On a tracked robot, the upper run of each rubber track passes over a roller. This part holds the roller's hub up from the track frame. Datum: the axis of the frame's cross sleeve.
- Sleeve: steel, 38 mm outside.
- Hub: steel, 56 mm outside and 38 mm long, its axis parallel, 90 mm to the rear and 143 mm up. Both are centred on the track's middle plane.
- The belt's inner face runs 40 mm from the hub's axis. Its two rows of guide lugs leave 44 mm free between them.
- A spring damper, 36 mm across, also stands in the track's middle plane, ahead of the sleeve. It leans 20 degrees forward, and its axis passes 47 mm from the sleeve's.
- Load: 1,570 N at the hub when the robot reverses at peak torque, down and about 9 degrees forward.
- Mud, water, stones.
- Two a robot, 200 a year.

Everything lies in one plane, so a single flat plate will do: S355, laser cut, 10 mm thick, standing in the middle between the lugs. Two thinner plates would double the welds and gain little here.

The outline is a band drawn round two circles, 27 mm in radius at the sleeve and 36 mm at the hub. Both leave a rim just under 8 mm wide round the holes, enough for a weld bead on each side. The 36 mm also stays 4 mm inside the belt, and the 27 mm clears the damper by about 2 mm, so the foot must not grow. The holes are 38.3 and 56.3 mm, so both tubes slip in before welding.

The load's line passes 66 mm from the sleeve's axis, which makes 1,570 × 0.066 = 104 N m. Over a plate 55 mm wide that is 104,000 / 5,040 = 21 MPa, so the thickness serves mainly to keep a single plate stiff sideways.

The part in FreeCAD (millimetres):

```python
"""Roller post. x runs to the rear and y up. The datum, the sleeve's axis, lies at MOUNT and not at the origin;
the track's middle plane is at z = 5."""

import FreeCAD as App
import Part
from FreeCAD import Vector
from math import acos, atan2, cos, degrees, dist, radians, sin

ROLLER = (540, 318)
MOUNT = (450, 175)
HUB_D = 56


def polar(r, angle, centre):
    return Vector(centre[0] + r * cos(radians(angle)), centre[1] + r * sin(radians(angle)), 0)


def band(a, b):
    """The outline of a band drawn round circles (x, y, r) a and b."""
    along = degrees(atan2(b[1] - a[1], b[0] - a[0]))
    lean = degrees(acos((a[2] - b[2]) / dist(a[:2], b[:2])))
    a1, a2, a3 = [polar(a[2], t, a) for t in (along + lean, along + 180, along - lean)]
    b1, b2, b3 = [polar(b[2], t, b) for t in (along - lean, along, along + lean)]
    return Part.Wire([
        Part.Arc(a1, a2, a3).toShape(),
        Part.LineSegment(a3, b1).toShape(),
        Part.Arc(b1, b2, b3).toShape(),
        Part.LineSegment(b3, a1).toShape(),
    ])


post = Part.Face(band((*MOUNT, 27), (*ROLLER, 36))).extrude(Vector(0, 0, 10))
post = post.cut(Part.makeCylinder(19.15, 10, Vector(*MOUNT, 0)))
post = post.cut(Part.makeCylinder(HUB_D / 2 + 0.15, 10, Vector(*ROLLER, 0)))

result = post
Part.show(result)
```
